Outer jaw of a hand-held staple remover; 500,000 a year. Datum: pivot axis, x towards the teeth, z towards the other jaw.

- Inner jaw: 8.6 mm wide, turns between this jaw's walls on a 3.0 mm rivet. Its points reach x 47, 6.5 mm past the pivot line; these must match.
- Its feet land inside the web at z −7.5, near x 10 and 17, with up to 172 N. Its tails stop on the web's rear edge at x −0.4.
- Staple: legs 11.5 mm apart, wire 0.4 mm; 35 N at the teeth.
- Grip: three 2.0 mm pegs through the web at x 26, 32 and 40.
- Lock pin, in the wall on −y: slides 4 mm from (10, 1.2), 30° down towards the teeth. Its neck is 2.9 mm wide. Its 3.8 mm bolt must enter from outside, then stay captive. A springy 1.2 mm tip, 2.15 mm behind and 1.35 mm below the axis along the slide, must click at both ends.
- Damp hands.

The staple's legs and the inner jaw fix the width between them. Folding 1 mm sheet to 10.8 mm leaves 0.1 mm a side round the inner jaw and 0.35 mm to each leg.

I use DC01 steel from a progressive die, which suits 500,000 a year. It is case hardened because the claws slide on hard wire, then nickel plated against damp hands and baked.

- **Claws:** a concave inner edge lifts the wire, and an R0.05 point gets under it.
- **Cheeks:** they stand 4.9 mm above the pivot line, to surround the 3.2 mm rivet holes and the lock slot. Ahead of them the walls drop to a low waist.
- **Keyhole:** a 3.1 mm track guides the neck and holds the 3.8 mm bolt captive; a 4 mm round end lets it in. Two notches, 0.4 mm deep and 4 mm apart, catch the springy tip.
- **Web:** its rear edge is cut back to x −0.4 as the opening stop. The feet land on its flat.

The part in FreeCAD (millimetres):

```python
"""Lower jaw."""

from math import cos, radians, sin, tan
import FreeCAD as App
import Part
from FreeCAD import Vector

SHEET = 1.0
BEND_R = 0.5
LOWER_W = 10.8
BACK = -8.5  # outer face of the web
FLOOR = BACK + SHEET
WALL_FOOT = FLOOR + BEND_R
WEB_REAR, WEB_FRONT, NOSE = -2.4, 46.2, 48.0
LOWER_WEB_REAR = -0.4  # the cheeks' slanted rear edges run on through the bends to here
STUB_W, STUB_L = 4.5, 0.5  # what the carrier leaves on the front of the web
WAIST, WAIST_X, WAIST_R = -0.2, 22, 6
CHEEK = 4.9
CLAW_R, TIP_R = 8.5, 0.05  # the points get under a staple's 0.4 wire
RIVET_D = 3.0
RIVET_PLAY = 0.2  # in both rivet holes
LOCK_AT = Vector(10, 1.2)  # unlocked
LOCK_SLOPE = 30
TRACK_R, TRACK_L = 1.55, 5.6
KEYHOLE_R, FLARE, FLARE_R = 2.0, 25, 1.0
LOCK_TRAVEL = 4.0  # ends in the parallel track, 1.4 short of where the bolt would pass
FINGER_TIP, FINGER_TIP_D = Vector(-2.15, -1.35), 1.2  # along and across the track
NOTCH_FLANK, NOTCH_LIP_R = 40, 0.4


def track(along, across, radius):
    """A corner given along and across the track, from the unlocked pin."""
    c, s = cos(radians(LOCK_SLOPE)), sin(radians(LOCK_SLOPE))
    return LOCK_AT.x + along * c + across * s, LOCK_AT.y - along * s + across * c, radius


CLAW = [(WAIST_X, WAIST, WAIST_R), (44.2, WAIST, CLAW_R), (47.2, 6.5, TIP_R), (NOSE, -0.5, 60), (NOSE, -6.7, 0.8), (WEB_FRONT, WALL_FOOT, 0)]
LOWER_WALL = [(WEB_REAR, WALL_FOOT, 0), (-7.5, -3.3, 5.5), (-6.9, CHEEK, 3), (17.3, CHEEK, 5), *CLAW]
FLARE_END = TRACK_L - KEYHOLE_R * tan(radians(FLARE / 2))
ROUND_END = [(FLARE_END - (KEYHOLE_R - TRACK_R) / tan(radians(FLARE)), TRACK_R, FLARE_R),
             (FLARE_END, KEYHOLE_R, KEYHOLE_R), (TRACK_L + KEYHOLE_R, KEYHOLE_R, KEYHOLE_R)]
NOTCH_R = FINGER_TIP_D / 2
NOTCH_FLOOR, NOTCH_APEX = FINGER_TIP.y - NOTCH_R, FINGER_TIP.y - NOTCH_R / cos(radians(NOTCH_FLANK))
NOTCH_HALF = (-NOTCH_APEX - TRACK_R) / tan(radians(NOTCH_FLANK))
NOTCH_AT = FINGER_TIP.x + LOCK_TRAVEL
TRACK_END = [(-2.0, TRACK_R, 0.5), (-3.3, NOTCH_FLOOR, NOTCH_R)]  # the neck's heel stops on it
NOTCHES = [(FINGER_TIP.x + NOTCH_R * tan(radians(NOTCH_FLANK / 2)), NOTCH_FLOOR, NOTCH_R), (FINGER_TIP.x + NOTCH_HALF, -TRACK_R, NOTCH_LIP_R),
           (NOTCH_AT - NOTCH_HALF, -TRACK_R, NOTCH_LIP_R), (NOTCH_AT, NOTCH_APEX, NOTCH_R), (NOTCH_AT + NOTCH_HALF, -TRACK_R, NOTCH_LIP_R)]
KEYHOLE = [track(*corner) for corner in TRACK_END + NOTCHES + [(along, -across, r) for along, across, r in ROUND_END] + ROUND_END[::-1]]
PEG_HOLE = 2.2
LOWER_PEGS = [(26, 0), (32, 0), (40, 0)]


def rounded(corners, y=0):
    """An outline on XZ, at y, from corners (x, z, radius)."""
    points = [Vector(c[0], y, c[1]) for c in corners]
    arcs = []
    for i, corner in enumerate(points):
        radius = corners[i][2]
        back = (points[i - 1] - corner).normalize()
        ahead = (points[(i + 1) % len(points)] - corner).normalize()
        half = back.getAngle(ahead) / 2
        reach = radius / tan(half)
        middle = corner + (back + ahead).normalize() * (radius / sin(half) - radius)
        arcs.append((corner + back * reach, middle, corner + ahead * reach, radius))

    at = arcs[-1][2]
    edges = []
    for start, middle, end, radius in arcs:
        if (start - at).Length > 1e-6:  # some arcs run straight into the next
            edges.append(Part.makeLine(at, start))
            at = start
        if radius:
            edges.append(Part.Arc(at, middle, end).toShape())
            at = end
    return Part.Face(Part.Wire(edges))


def channel(width, left, right, pegs):
    """A strip folded to a U: the web with its peg holes, the wall on -y and the wall on +y with their rivet holes."""
    flat = width / 2 - SHEET - BEND_R
    outer = BEND_R + SHEET
    c = cos(radians(45))

    def bend(side, radius):
        """The ends and the middle of a bend's arc, from the wall to the web."""
        return [Vector(WEB_REAR, side * (flat + dy), WALL_FOOT - dz)
                for dy, dz in [(radius, 0), (radius * c, radius * c), (0, radius)]]

    left_outer, right_outer = bend(-1, outer), bend(1, outer)
    left_inner, right_inner = bend(-1, BEND_R), bend(1, BEND_R)
    profile = Part.Wire([
        Part.Arc(*left_outer).toShape(),
        Part.makeLine(left_outer[2], right_outer[2]),
        Part.Arc(*right_outer[::-1]).toShape(),
        Part.makeLine(right_outer[0], right_inner[0]),
        Part.Arc(*right_inner).toShape(),
        Part.makeLine(right_inner[2], left_inner[2]),
        Part.Arc(*left_inner[::-1]).toShape(),
        Part.makeLine(left_inner[0], left_outer[0]),
    ])
    web = Part.Face(profile).extrude(Vector(WEB_FRONT - WEB_REAR, 0, 0))
    stub = Part.makeBox(2 * STUB_L, STUB_W, SHEET, Vector(WEB_FRONT - STUB_L, -STUB_W / 2, BACK))
    left_wall = rounded(left, SHEET - width / 2).extrude(Vector(0, -SHEET, 0))
    right_wall = rounded(right, width / 2).extrude(Vector(0, -SHEET, 0))
    shape = web.fuse(left_wall).fuse(right_wall).fuse(stub).removeSplitter()
    for x, y in pegs:
        shape = shape.cut(Part.makeCylinder(PEG_HOLE / 2, -2 * BACK, Vector(x, y, 2 * BACK)))
    rivet_holes = Part.makeCylinder((RIVET_D + RIVET_PLAY) / 2, 2 * width, Vector(0, -width, 0), Vector(0, 1, 0))
    return shape.cut(rivet_holes)


body = channel(LOWER_W, LOWER_WALL, LOWER_WALL, LOWER_PEGS)
flat, setback = LOWER_W / 2 - SHEET - BEND_R, LOWER_WEB_REAR - WEB_REAR

sections = []
for angle in range(0, 91, 15):
    front = WEB_REAR + setback * angle / 90
    rear = front - setback - SHEET
    c, s = cos(radians(angle)), sin(radians(angle))
    near, far = SHEET / 4, SHEET / 4 + SHEET + BEND_R  # from the bend's axis
    sections.append(Part.makePolygon(
        [Vector(x, flat + r * c, WALL_FOOT - r * s)
         for x, r in [(rear, near), (front, near), (front, far), (rear, far), (rear, near)]]
    ))
slant = Part.makeLoft(sections, True, False, False, 8)

jaw = (
    body
    .cut(slant)
    .cut(slant.mirror(Vector(0, 0, 0), Vector(0, 1, 0)))
    .cut(Part.makeBox(2 * setback, 2 * flat, 3 * SHEET, Vector(WEB_REAR - setback, -flat, FLOOR - 1.5 * SHEET)))
    .cut(rounded(KEYHOLE).extrude(Vector(0, -LOWER_W, 0)))  # only the cheek on -y
    .removeSplitter()
)

result = jaw
Part.show(result)
```
